A wardrobe door has two loose panels, one above the other, and a cross rail between them. Both doors use it, so 4,000 a year are needed. Datum: the rail's mid-height and the hinge stile's inner edge.

- The second stile's inner edge is 360 mm away. Both stiles are 18 mm thick and have a central groove, 6 mm wide and 12 deep.
- From each stile two 8 mm dowels stand out 19 mm, 13 mm above and below the datum.
- The upper panel rests on this rail with its lower edge 21 mm above the datum. The lower panel's top edge ends 23.5 mm below it and needs 2.5 mm more to move. Both are 5.5 mm thick at the edge.
- When a child hangs on the open door, each end takes 14 Nm.

Two panels enter this rail from opposite edges, so what counts is the wood left between them. With a groove 12 mm deep in each edge, a 66 mm rail keeps 42 mm in the middle. The stress there is 14,000 / (18 × 42² / 6) = 2.6 MPa, low for pine along the grain. About 4 mm of wood separates each dowel hole from the nearer groove.

The rail is 18 mm thick, like the stiles, and 383 mm long over its tenons. These are 5.8 mm thick and 11.5 mm long, and fill the stiles' grooves. The dowel holes are 20 mm deep.

Both long front edges have a 4 mm round, and the shoulders stay square to close against the stiles. The shape is symmetrical, so the same piece fits either door. Tenons, grooves and rounds are cut in one set-up, the dowel holes in a jig.

The part in OpenSCAD (millimetres):

```openscad
/* Middle rail. Origin: middle of the lower edge, on the back face, 33 mm below the brief's datum and 180 mm from the hinge stile; the front looks toward -y. */

$fn = 96;

WIDTH = 1040;
T = 16; // edge-glued pine boards
TRIM_T = 18; // crowns and plinths
INNER = WIDTH / 2 - TRIM_T - T; // centre line to a side's inner face
OVERLAY = 7.5;
DOOR_GAP = 3;
DOOR_W = INNER + OVERLAY - DOOR_GAP / 2;
DOOR_T = 18;
// width of stiles and rails; radius on their front edges
FRAME = 66;
FRAME_R = 4;
GROOVE_W = 6;
GROOVE_D = 12;
TENON_T = 5.8;
TENON_L = 11.5;
// two through each tenon: apart, long, into the stile
RAIL_DOWELS = 26;
RAIL_DOWEL_L = 40;
RAIL_DOWEL_IN = 21;
OPENING_W = DOOR_W - 2 * FRAME;
DOWEL_D = 8;
GLUE_ROOM = 0.1; // on a dowel's hole

depth = RAIL_DOWEL_L - RAIL_DOWEL_IN + 1;

module rail_profile() {
    hull() {
        translate([0, -FRAME / 2])
            square([DOOR_T / 2, FRAME]);
        for (s = [-1, 1])
            translate([-DOOR_T / 2 + FRAME_R, s * (FRAME / 2 - FRAME_R)])
                circle(r = FRAME_R);
    }
}

module tenons() {
    cube([OPENING_W + 2 * TENON_L, TENON_T, FRAME], center = true);
}

module grooves() {
    for (z = [-FRAME / 2, FRAME / 2])
        translate([0, 0, z])
            cube([DOOR_W, GROOVE_W, 2 * GROOVE_D], center = true);
}

module holes() {
    for (z = [-RAIL_DOWELS / 2, RAIL_DOWELS / 2])
        translate([OPENING_W / 2 - depth, 0, z])
            rotate([0, 90, 0])
                cylinder(h = depth + TENON_L + 1, d = DOWEL_D + GLUE_ROOM);
}

module rail() {
    difference() {
        union() {
            rotate([90, 0, 90])
                linear_extrude(height = OPENING_W, center = true)
                    rail_profile();
            tenons();
        }
        grooves();
        holes();
        mirror([1, 0, 0]) holes();
    }
}

translate([0, -DOOR_T / 2, FRAME / 2])
    rail();
```
